Please design the hub that joins a steel wheel to its axle on a 600 kg off-road machine. We build 80 a year.

Datum is the hub's inboard end. There the axle is 40 mm across and tapers 1:10 outward. It ends 58 mm out, with an M16 thread and a key 10 × 8 × 45 mm, which lies parallel to the axle's axis with its top 21.5 mm from it. A bolt at 200 N m presses a 76 mm washer on the hub's outboard end at 60 mm.

The wheel's 5 mm disc seats 29 mm out and has five 13.5 mm holes on a 114.3 mm circle. Outboard of that seat, the wheel has a plain bush of 60 mm bore in a boss 30.5 mm long. When the wheel's bolts are removed for towing, it must turn freely and stay on.

One wheel may see 820 N m and 3.7 kN. Mud and water are normal.

Torque and free running settle this part. I turn it from C45 in two chuckings and broach the keyway.

The bore follows the axle's taper. At 200 N m the M16 bolt draws it up with roughly 62 kN, and friction then carries about 0.8 kN m. The key backs that up. The hub is 60 mm long and overhangs the axle by 2 mm, so the washer pulls on the hub and not on the shaft.

The boss is 59.7 mm across, which gives the wheel's bush 0.3 mm of running play. It stands 31 mm beyond the flange, 0.5 mm more than the wheel's boss, so the washer keeps a freed wheel on without gripping it. Over the keyway about 7.5 mm of wall remains.

The flange is 140 mm across and 12 mm thick. That gives the five M12 threads one diameter of length and nearly 7 mm of rim outside them.

The part in CadQuery (millimetres):

```python
"""Wheel hub."""

import cadquery as cq

HUB_D, HUB_BOSS, HUB_L, HUB_FLANGE, HUB_JOURNAL, HUB_PCD, HUB_BOLTS = 140, 60, 60, 12, 31, 114.3, 5
AXLE_D = 40
TAPER = 1 / 10
TAPER_D = AXLE_D - TAPER * HUB_L / 2
RUN = 0.3
KEYS = {TAPER_D: (10, 8, 5, 3.3)}  # DIN 6885: width, height, depth in shaft and hub
LEAD_IN = 1


def keyway(d, length):
    return cq.Workplane("XY").rect(d / 2 + KEYS[d][3], KEYS[d][0], centered=(False, True)).extrude(length)


def hub_profile():
    boss, seat = (HUB_BOSS - RUN) / 2, HUB_L - HUB_JOURNAL
    return [(boss - LEAD_IN, 0), (boss, LEAD_IN), (boss, seat - HUB_FLANGE), (HUB_D / 2, seat - HUB_FLANGE), (HUB_D / 2, seat), (boss, seat), (boss, HUB_L - LEAD_IN), (boss - LEAD_IN, HUB_L)]


def taper_r(z):
    """Radius of the axle's end, so far into the hub."""
    return (AXLE_D - TAPER * z) / 2


HUB_BORE = [(AXLE_D / 2 + LEAD_IN, 0), (taper_r(LEAD_IN), LEAD_IN), (taper_r(HUB_L), HUB_L)]

bolts = cq.Workplane("XY").polarArray(HUB_PCD / 2, 0, 360, HUB_BOLTS).circle(6).extrude(HUB_L)  # five M12 on 114.3

hub = (
    cq.Workplane("XZ")
    .polyline(hub_profile() + HUB_BORE[::-1])
    .close()
    .revolve(360, (0, 0, 0), (0, 1, 0))
    .cut(keyway(TAPER_D, HUB_L))
    .cut(bolts)
)

result = hub
```
